Please design the driven gear of a small spur stage that rolls a robot's forearm. It is fixed to the end of a hollow reducer shaft, and that end face is the datum, plus pointing away from the reducer.

The shaft is 54 mm outside and 36 mm inside, with six M4 threads on a 45 mm circle. A 32 mm cable tube turns slowly inside it. The pinion has 28 teeth of module 1 with a 20° pressure angle, 52.5 mm away between centres; its teeth lie between −3.5 and +9.5 mm. A fixed wall stands at +15.5 mm, and the M4 heads are 4 mm high.

Torque peaks at 9 N m and speed at about 1850 rpm, with constant reversals, in grease. Any wobble is felt at the tool. 400 a year.

With module 1 and 52.5 mm centres the pair has 105 teeth, so this gear gets 77. Tooth force is only 9/0.0385 = 234 N, about 50 MPa at the root over 11 mm of width. Wear from reversing decides the material: 16MnCr5, turned, drilled, hobbed and case-hardened, with its flanks ground afterwards.

Running true matters most, so the gear has a 54 mm register, 3 mm deep, that fits over the shaft's outside and is ground after hardening. The teeth therefore run from −3 to +8 mm, inside the pinion's width at both ends.

The web behind the register is 8 mm thick and takes six 4.5 mm holes. The screw heads end at +12 mm, 3.5 mm short of the wall. A 36 mm bore continues the shaft's own and leaves 2 mm round the cable tube. Between register and tooth roots there is a solid rim of about 10 mm.

The model, in build123d:

```python
"""J4 gear. z = 0 is the face under the screw heads and +z points toward the reducer; the shaft's end, the brief's datum, lies at z = 8."""

import math
from dataclasses import dataclass
from build123d import *

LEAD = 0.8  # lead-in chamfer of seats and spigots
POINT, JIG_POINT = 140, 118  # drill point angles
CLEAR = {3: 3.4, 4: 4.5, 5: 5.5, 6: 6.6, 8: 9, 10: 11, 12: 13.5}
CENTRE = ((0, 0),)


def face(way, x=0, y=0, z=0):
    """The plane through x, y, z that looks along way."""
    normal = [(1 if way[0] == "+" else -1) * (axis == way[1]) for axis in "XYZ"]
    return Plane((x, y, z), x_dir=(0, 1, 0) if way[1] == "X" else (1, 0, 0), z_dir=normal)


def polar(radius, angle):
    return radius * math.cos(math.radians(angle)), radius * math.sin(math.radians(angle))


def circle_of(d, count, start=0):
    return [polar(d / 2, start + 360 * k / count) for k in range(count)]


def outline(points):
    """A polygon of corners (x, y) or (x, y, radius)."""
    with BuildSketch() as sketch:
        with BuildLine():
            Polyline([p[:2] for p in points], close=True)
        make_face()
        for x, y, radius in (p for p in points if len(p) > 2):
            fillet(sketch.vertices().sort_by_distance((x, y, 0))[0], radius)
    flat = sketch.face()
    return flat if flat.normal_at().Z > 0 else -flat


def turned(profile, plane=Plane.XY):
    """A profile of (radius, height) or (radius, height, fillet), revolved about the plane's normal."""
    return Solid.revolve(plane * (Plane.XZ * outline(profile)), 360, Axis(plane.origin, plane.z_dir))


@dataclass
class Feature:
    plane: Plane  # looks out of the piece, at the tool

    def places(self, lift=0):
        return [Location(self.plane) * Pos(x, y, lift) for x, y in self.spots]

    def solids(self):
        tool = self.tool()
        return [tool.moved(place) for place in self.places()]


@dataclass
class Bore(Feature):
    """A round seat with a flat floor and a lead-in; above: how far cast metal is cleared over its mouth."""
    d: float
    depth: float
    lead: float = LEAD
    above: float = 0
    spots: tuple = CENTRE

    def tool(self):
        r = self.d / 2
        mouth = [(r, -self.lead), (r + self.lead, 0), (0, 0)] if self.lead else [(r, self.above), (0, self.above)]
        return turned([(0, -self.depth), (r, -self.depth), *mouth])


@dataclass
class Holes(Feature):
    """Holes that end in a drill's point; kind: "drill" or "ream", "jig" or "jig ream" for a twist drill's point, or "flat" for a flat floor."""
    spots: list
    d: float
    depth: float
    kind: str = "drill"
    above: float = 0

    def tool(self):
        r = self.d / 2
        point = 0 if self.kind == "flat" else r / math.tan(math.radians((JIG_POINT if "jig" in self.kind else POINT) / 2))
        return turned([(0, -self.depth - point), (r, -self.depth), (r, self.above), (0, self.above)])


def cut(*features):
    """Takes features out of the piece that is being built."""
    add([solid for feature in features for solid in feature.solids()], mode=Mode.SUBTRACT)


J4_MODULE = 1
J4_GEAR_TEETH = 77
BACKLASH = 0.05  # off each tooth's thickness, in modules
EDGE = 0.5  # edge break of turned pieces
J4_INPUT_D = 54
J4_GEAR_T, J4_GEAR_WEB, J4_GEAR_BORE, J4_GEAR_SPOTS = 11, 8, 36, circle_of(45, 6)
j4_gear_holes = Holes(face("-Z"), J4_GEAR_SPOTS, CLEAR[4], J4_GEAR_WEB + 1)


def gear_outline(module, teeth):
    pressure, pitch = math.radians(20), module * teeth / 2
    base, root, tip = pitch * math.cos(pressure), pitch - 1.25 * module, pitch + module
    involute = lambda angle: math.tan(angle) - angle
    half = lambda r: math.degrees((math.pi / 2 - BACKLASH) / teeth + involute(pressure) - involute(math.acos(min(base / r, 1))))
    radii, edges = [root + (tip - root) * k / 6 for k in range(7)], []
    for turn in (360 * k / teeth for k in range(teeth)):
        rise, fall = ([Vector(polar(r, turn + side * half(r))) for r in radii] for side in (-1, 1))
        edges += [Edge.make_spline(rise), Edge.make_three_point_arc(rise[-1], polar(tip, turn), fall[-1]), Edge.make_spline(fall[::-1]),
                  Edge.make_three_point_arc(fall[0], polar(root, turn + 180 / teeth), polar(root, turn + 360 / teeth - half(root)))]
    return Face(Wire(edges))


def point(frame, x=0, y=0, z=0):
    return (frame * Pos(x, y, z)).position


with BuildPart() as gear:
    extrude(gear_outline(J4_MODULE, J4_GEAR_TEETH), J4_GEAR_T)
    cut(Bore(face("-Z"), J4_GEAR_BORE, J4_GEAR_T, EDGE), Bore(face("+Z", z=J4_GEAR_T), J4_INPUT_D, J4_GEAR_T - J4_GEAR_WEB, EDGE), j4_gear_holes)

result = gear.part
```
